The hand holds a cable cutter by this soft outer layer, which must also stop it from slipping forward onto bare metal. It covers a hard sleeve; from the centre of the handle's mouth (X along, Y outward), the sleeve's middle lies at Y = 0.2, −0.3, −2.3, −6.6, −12.8 and −17.8 every 24 mm. The sleeve runs from X = 8 to 119.5, 12 mm high tapering to 10.8 and 14.2 mm wide, with two 3.6 mm cross holes at X = 48 and 72, and a ribbed core that reaches X = 31, Y = 14.5 and 9.6 mm to each side. Its bare pad comes up outside a line through (30, 9), (33, 4.5), (50, 2), (77, −2.5), (82, −11.5) and (124, −21.5), with its back at Y = 6, 2.5, −3, −9 at X = 36, 60, 84, 108. In front of the sleeve lies the steel lever, 9.6 mm high and 11.6 mm wide up to X = 4.5, then 9.2 mm high and 11.2 mm wide. Squeeze 300 N, greasy hands, 1000 V; 20,000 a year.

Greasy hands need a soft surface, and 1000 V allows no gap between the layers. I mould a thermoplastic elastomer straight over lever and sleeve as a second shot, which also fills the sleeve's cross holes and the slots in its core.

Behind the guard, the skin is about 1.5 mm on the inner edge and up to 2.3 mm at the sides: soft to the palm, yet thin enough that the handle doesn't squirm under 300 N. It ends flush against the bare pad, which also forms most of the handle's far end.

Apart from the guard, the grip is widest, 18.8 mm, about 90 mm from the mouth, and narrows toward the mouth. There a wedge-shaped guard rises about 11 mm above the handle's back, with a scooped facet behind it on each side for thumb or finger. The guard's skin is about 2 mm over the hard core, so it stays stiff when the hand pushes forward. At the sides, pliers for 1000 V need a guard that stands 5 mm proud of the handle (IEC 60900). Facets 11.1 mm from the middle would rise only about 3 mm above the handle's 8.2 mm, so I set them at 13.6 mm, which gives about 5.4 mm. I ask the sleeve's designer to raise the core under them by 2 mm on each side, from 9.6 to 11.6 mm, and the grip is drawn over that taller core. The skin there is then about 2.6 mm at most; over the lower core it would grow to about 4.6 mm and give way under the hand. At the mouth the elastomer closes directly on the steel.

The part in FreeCAD (millimetres):

```python
"""Upper grip."""

import FreeCAD as App
import Part
from FreeCAD import Vector
from math import copysign, cos, radians, sin, tan


def turn(angle, axis=(0, 0, 1), at=(0, 0, 0)):
    return App.Placement(Vector(*at), App.Rotation(Vector(*axis), angle))


def spots(place, *points):
    """Points of a shifted and turned frame, in the frame outside it."""
    return [tuple(place.multVec(Vector(x, y, 0)))[:2] for x, y in points]


HEAD_ANGLE = 30  # head to handles
HEAD = turn(HEAD_ANGLE)
SQUEEZE = 4  # degrees from latched to the shut stop
DRAFT, EDGE_R, CORNER_R = 7, 1, 2  # a forging die fills no sharper corners on tips and lugs
PLATE_HALF = 12
FLOOR_R = 0.5
UPPER_ANGLE = 15
UPPER_MOUTH = turn(UPPER_ANGLE, at=(20.8, 16.7, 0))
UPPER_ROOT = HEAD.inverse() * UPPER_MOUTH
GRIP_L, END_R, ROW_STEP, MOULD_DRAFT = 121.5, 3.5, 12, 1
UPPER_ROWS = [(-5.5, 5.5), (-6.5, 6), (-7.5, 6.5), (-8.5, 6), (-9.5, 4.5), (-11, 2.5), (-13.5, 0), (-16.5, -3), (-20, -6), (-22.5, -9), (-24, -12)]
GRIP_HALF_W = [7, 7.5, 8, 8.5, 8.8, 9, 9.2, 9.4, 9.4, 9.2, 8.8]
GUARD_RIM = [(0, -5.5), (16, -7.5), (28, -8.2), (34, -6), (34, 3.5), (23, 8), (14.5, 18.5), (6.5, 12.5), (0, 6)]
GUARD_FACE = [(0.5, -1.5), (15, -5), (23.5, -5.5), (26, -4), (26, -1), (20, 5), (15, 11), (8.5, 5.5), (0.5, 1)]
GUARD_RADII = [(0.5, 0.5), (30, 30), (8, 2), (2, 1), (2, 1), (10, 3), (4.5, 1.5), (12, 12), (0.5, 0.5)]  # on rim and face
GUARD_FLANK = [(0, 0), (6, 0.15), (10.3, 0.5), (14.5, 1)]  # height, and share of the way from rim to face
GUARD_ROOF, GUARD_LEAN = [(-1, 10.5), (14.5, 13.5), (24, 13), (35, 8.5)], 7  # the side's facets, which lean in toward the tip and stand over 5 mm proud of the handle
SCOOP = turn(37, at=(24.5, -0.5, 10.5)) * turn(-4, (1, 0, 0)) * turn(38, (0, 1, 0))  # the facet behind the guard, for thumb or finger
UPPER_PAD = [(30, 9), (33, 4.5), (50, 2), (77, -2.5), (82, -11.5), (124, -21.5), (124, 9)], [1, 4, 100, 9, 0.6, 1, 1]
TANG_FROM, TANG_L, TANG_H, TANG_HALF_W = 1.5, 117.5, (9.2, 8), 5.6
DIMPLE_D, DIMPLE_DEPTH = 3, 0.6  # dimples in each side of a tang
UPPER_STAYS = (4, 6)
STAY_D = 3.6
SLEEVE_FROM, SLEEVE_L, SLEEVE_WALL = 8, 119.5, (1.2, 1.6, 1.5)  # inner, outer and side wall
CORE_AT, CORE_SCALE = (15, 4, 0), 0.82  # the guard's hard core lies under about 2 mm of skin
CORE_FRONT = App.Placement(Vector(SLEEVE_FROM, -2, 0), App.Rotation(Vector(0, 0, 1), Vector(3, 1, 0)))  # it begins further forward where the guard is high
CORE_SLOTS, CORE_SLOTS_AT, CORE_SLOT, CORE_PITCH, CORE_WEB = 3, (14.5, 12.2), (1.8, 12), 4.5, 3  # they core it out to ribs on a web
HEEL_X, HEEL_T = 14.4, 5.8  # the heels rise to each side of the joint face and centre the tangs on it
ROOT_L, ROOT_HALF = 4.5, 4.8  # inside the grip's mouth
FRONT_ROOT = spots(UPPER_ROOT, (-0.5, -ROOT_HALF), (ROOT_L, -ROOT_HALF), (ROOT_L, ROOT_HALF))
FRONT_NECK = [(8, -10.3), (14, -10.3), *FRONT_ROOT, (15.5, PLATE_HALF), (8, PLATE_HALF)]
LUG_X = 21.5
LUG_STOCK = 1
FORGED_STOP = [(x, x * tan(radians(SQUEEZE)) - PLATE_HALF - LUG_STOCK) for x in (HEEL_X, LUG_X)]
FRONT_HEEL = [*FORGED_STOP, (LUG_X, -3.2), *FRONT_ROOT, (22, 10.2), (20.5, 4), (HEEL_X, -1.5)]


def mirrored(shape):
    return shape.mirror(Vector(0, 0, 0), Vector(0, 0, 1))


def both_sides(half):
    return half.fuse(mirrored(half))


def edges_at(shape, z):
    return [edge for edge in shape.Edges if abs(edge.CenterOfMass.z - z) < 1e-4]


def block(place):
    """A large block that stands on the XY plane of a frame."""
    box = Part.makeBox(150, 150, 80, Vector(-75, -75, 0))
    box.Placement = place
    return box


def rounded(points, radii, z=0, inset=0):
    """A counterclockwise polygon with round corners, drawn in by the inset."""
    corners = [Vector(x, y, z) for x, y in points]
    arcs = []
    for i, (corner, radius) in enumerate(zip(corners, radii)):
        back = (corners[i - 1] - corner).normalize()
        ahead = (corners[(i + 1) % len(corners)] - corner).normalize()
        middle = (back + ahead).normalize()
        half = back.getAngle(ahead) / 2
        centre = corner + middle * (radius / sin(half))
        reach = radius / tan(half)
        share = 1 - copysign(inset, ahead.cross(back).z) / radius
        arc = [corner + back * reach, centre - middle * radius, corner + ahead * reach]
        arcs.append([centre + (point - centre) * share for point in arc])
    edges = []
    for i, arc in enumerate(arcs):
        edges += [Part.LineSegment(arcs[i - 1][2], arc[0]).toShape(), Part.Arc(*arc).toShape()]
    return Part.Wire(edges)


def drafted(points, radii, height, angle, edge_r=0):
    """A pad on the parting plane, with draft and a round edge."""
    inset = height * tan(radians(angle))
    pad = Part.makeLoft([rounded(points, radii), rounded(points, radii, height, inset)], True, True)
    return pad.makeFillet(edge_r, edges_at(pad, height)) if edge_r else pad


def forged_pad(points, height):
    return drafted(points, [CORNER_R] * len(points), height, DRAFT, EDGE_R)


def oval(x, y0, y1, half_w, angle):
    """A full oval across X, whose halves lean in from the parting plane."""
    y, half, top = (y0 + y1) / 2, (y1 - y0) / 2, half_w * 16 / 15
    lean = half - top * tan(radians(angle))
    poles = [(-half, 0), (-lean, top), (-0.85 * lean, top), (0.85 * lean, top), (lean, top), (half, 0)]
    edges = []
    for side in (1, -1):
        curve = Part.BezierCurve()
        curve.setPoles([Vector(x, y + v, side * z) for v, z in poles])
        edges.append(curve.toShape())
    return Part.Wire(edges)


def bar(rows, start, end, angle):
    """A smooth bar through rows (y0, y1, half width), cut square at its start and rounded at its end."""
    curve = Part.BSplineCurve()
    curve.interpolate(Points=[Vector(*row) for row in rows], Parameters=[float(i * ROW_STEP) for i in range(len(rows))])
    end_r = END_R * (rows[-1][1] - rows[-1][0]) / ROW_STEP

    def at(x, shut=0):
        y0, y1, half_w = curve.value(x)
        return oval(x, y0 + shut * end_r, y1 - shut * end_r, half_w * (1 - 0.7 * shut), angle)

    body = Part.makeLoft([at(start + (end - end_r - start) * i / 24) for i in range(25)], True)
    cap = Part.makeLoft([at(end - end_r * (1 - sin(radians(a))), 1 - cos(radians(a))) for a in (0, 30, 60, 90)], True)
    return body.fuse(cap)


def tang_rows(rows, inner=0, outer=0, side=0):
    """The tang follows the middle of its grip and tapers toward the end; walls may be added round it."""
    heights = [TANG_H[0] + (TANG_H[1] - TANG_H[0]) * i / (len(rows) - 1) for i in range(len(rows))]
    return [((a + b - h) / 2 - inner, (a + b + h) / 2 + outer, TANG_HALF_W + side) for (a, b), h in zip(rows, heights)]


def on_rows(rows, numbers):
    return [(i * ROW_STEP, sum(rows[i]) / 2) for i in numbers]


def tang(rows, stays):
    above = 0.1
    depth = DIMPLE_DEPTH + above
    floor = DIMPLE_D / 2 - depth * tan(radians(2 * DRAFT))
    dimple = Part.makeCone(floor, DIMPLE_D / 2, depth, Vector(0, 0, TANG_HALF_W - DIMPLE_DEPTH))
    dimples = both_sides(dimple.makeFillet(FLOOR_R, edges_at(dimple, TANG_HALF_W - DIMPLE_DEPTH)))
    part = bar(tang_rows(rows), TANG_FROM, TANG_L, DRAFT)
    for x, y in on_rows(rows, stays):
        part = part.cut(dimples.translated(Vector(x, y, 0)))
    return part


def make_guard():
    """The wedge that keeps the hand off the head: a rounded rim and a faceted side."""
    sections = []
    for z, share in GUARD_FLANK:
        points = [(a[0] * (1 - share) + b[0] * share, a[1] * (1 - share) + b[1] * share) for a, b in zip(GUARD_RIM, GUARD_FACE)]
        sections.append(rounded(points, [a * (1 - share) + b * share for a, b in GUARD_RADII], z))
    outline = [*GUARD_ROOF, (GUARD_ROOF[-1][0], 20), (GUARD_ROOF[0][0], 20), GUARD_ROOF[0]]
    roof = Part.Face(Part.makePolygon([Vector(x, -25, z) for x, z in outline])).extrude(Vector(0, 50, 0))
    roof = roof.rotated(Vector(0, 0, 0), Vector(1, 0, 0), -GUARD_LEAN)
    return both_sides(Part.makeLoft(sections, True).cut(roof).cut(block(SCOOP)))


def shank(rows):
    return bar([(*row, w) for row, w in zip(rows, GRIP_HALF_W)], ROW_STEP, GRIP_L, MOULD_DRAFT)


def guard_core(guard):
    depth = GUARD_FLANK[-1][0]
    x, y = CORE_SLOT[0] / 2, CORE_SLOT[1] / 2
    half = drafted([(-x, -y), (x, -y), (x, y), (-x, y)], [0.7] * 4, depth, MOULD_DRAFT)
    lower = half.translated(Vector(*CORE_SLOTS_AT, -CORE_WEB / 2 - depth))
    upper = mirrored(half).translated(Vector(*CORE_SLOTS_AT, CORE_WEB / 2 + depth))
    slot = lower.fuse(upper)
    part = guard.scaled(CORE_SCALE, Vector(*CORE_AT)).common(block(CORE_FRONT))
    for i in range(CORE_SLOTS):
        part = part.cut(slot.translated(Vector((i - (CORE_SLOTS - 1) / 2) * CORE_PITCH, 0, 0)))
    return part


def sheath(guard, rows, stays):
    # the buried part of a hard sleeve
    sleeve = bar(tang_rows(rows, *SLEEVE_WALL), SLEEVE_FROM, SLEEVE_L, MOULD_DRAFT)
    part = guard_core(guard).fuse(sleeve)
    for x, y in on_rows(rows, stays):
        part = part.cut(Part.makeCylinder(STAY_D / 2, 40, Vector(x, y, -20)))
    return part


def pad_zone(pad):
    return both_sides(drafted(*pad, max(GRIP_HALF_W) + 2, 2 * MOULD_DRAFT))


def upper_insert(rows, stays):
    """The root and tang of the front lever, which lie in the grip."""
    neck = forged_pad(FRONT_NECK, HEEL_T)
    heel = mirrored(forged_pad(FRONT_HEEL, HEEL_T))
    for pad in (neck, heel):
        pad.Placement = UPPER_ROOT.inverse()
    return [neck, heel, tang(rows, stays)]


rows = UPPER_ROWS
pad = UPPER_PAD
stays = UPPER_STAYS
guard = make_guard()

result = guard.fuse(shank(rows))
for room in (pad_zone(pad), sheath(guard, rows, stays), *upper_insert(rows, stays)):
    result = result.cut(room)
Part.show(result)
```
